This part closes the service opening of an extracted box that holds ethanol, gas valves and a syringe pump. The operator must see the syringes through it and take it off without tools.

Take the opening's centre as datum, x right and y up, seen from the front. The opening is 280 wide and 240 high, in a flat steel wall. M4 nuts can be set in the wall, at least 8 mm from the opening's edge. Hands reach in through a cabinet door opening whose right edge is at x = 51. A frame post covers everything right of x = 120, 42 mm in front of the wall.

The box is kept 50 Pa below the cabinet around it, and a slow leak inward is harmless. Expect solvent vapour and room temperature. Make 20 a year.

Suction pulls the pane onto the wall with only 50 Pa x 0.067 m² = 3.4 N, so stiffness in the hand decides the thickness. Clear polycarbonate of 5 mm doesn't shatter if dropped. It is sawn to a plain rectangle and drilled, with no tooling.

It measures 298 x 276. That laps the opening by 9 mm at each side and by 18 above and below, where the screws need the width. Four 5.5 holes take M4 thumb screws with 1.5 mm of play, so the pane goes on without fiddling. They lie at y = ±129, 9 mm outside the opening.

The right-hand pair sits at x = 30, not opposite the left pair at -120. At x = 120 the screws would be half behind the post and out of reach from the door; at 30 a 16 mm knob stays clear of the door opening's edge.

CAD program (FreeCAD, mm):

```python
"""Hatch."""

import FreeCAD as App
import Part
from FreeCAD import Vector

CLEAR = {3: 3.4, 4: 4.5, 5: 5.5, 6: 6.6, 8: 9}


def grid(us, vs):
    return [(u, v) for u in us for v in vs]


def row(count, pitch):
    return [(k - (count - 1) / 2) * pitch for k in range(count)]


GUARD_T = 5
HATCH_W = 280
HATCH_H = 240
HATCH_LAP = 18
HATCH_SCREWS = grid((-120, 30), row(2, 258))


def rounds(d, z0, z1, spots=((0, 0),)):
    """Cylinders square to the plane, from z0 to z1."""
    return [Part.makeCylinder(d / 2, z1 - z0, Vector(x, y, z0)) for x, y in spots]


width = HATCH_W + HATCH_LAP
height = HATCH_H + 2 * HATCH_LAP

hatch = Part.makeBox(width, height, GUARD_T, Vector(-width / 2, -height / 2, 0))
hatch = hatch.cut(rounds(CLEAR[5], 0, GUARD_T, HATCH_SCREWS))

result = hatch
Part.show(result)
```
